Two points 8.89 mm apart on a single-sided circuit board must be joined across a bare wire that already lies there. That wire is 0.6 mm thick, its top is 0.65 mm above the board, and it passes at a right angle 1.45 mm from one of the two 0.8 mm holes; the board is 1.6 mm thick and hand-soldered from below. Beginners press on such parts while they work, yet the two conductors must never touch, on any of 500 boards a year.

Air alone is no safe insulation where fingers press, so this link is both raised and sleeved. It is a 0.6 mm tinned copper wire, bent to legs 8.89 mm apart, with plastic insulation over its span.

The wire's centre line runs 1.3 mm above the board. With the sleeve 1.1 mm in diameter, its underside is at 0.75 mm and clears the lower wire by 0.1 mm. If it is pushed down, the sleeve touches first.

The sleeve stops 0.5 mm short of each leg's centre line. It still covers the crossing, and leaves the bends and legs bare for soldering. The legs end 3 mm below the board's top, so 1.4 mm stands out for the joint. The sleeve is red, which makes the raised link easy to pick out.

CAD program (CadQuery, mm):

```python
"""Red link."""

import cadquery as cq

GRID = 2.54
LEG_L = 3
LINK_D = 0.6
BEND_R = 0.4

half, height = 3.5 * GRID / 2, 1.3

path = (
    cq.Workplane("XZ")
    .moveTo(-half, -LEG_L)
    .lineTo(-half, height - BEND_R)
    .tangentArcPoint((BEND_R, BEND_R))
    .lineTo(half - BEND_R, height)
    .tangentArcPoint((BEND_R, -BEND_R))
    .lineTo(half, -LEG_L)
)
link = cq.Workplane("XY", origin=(-half, 0, -LEG_L)).circle(LINK_D / 2).sweep(path)

# insulation, where it crosses the long link
insulation = (
    cq.Workplane("YZ", origin=(0.5 - half, 0, height))
    .circle(1.1 / 2)
    .extrude(2 * half - 1)
)

result = link.union(insulation)
```
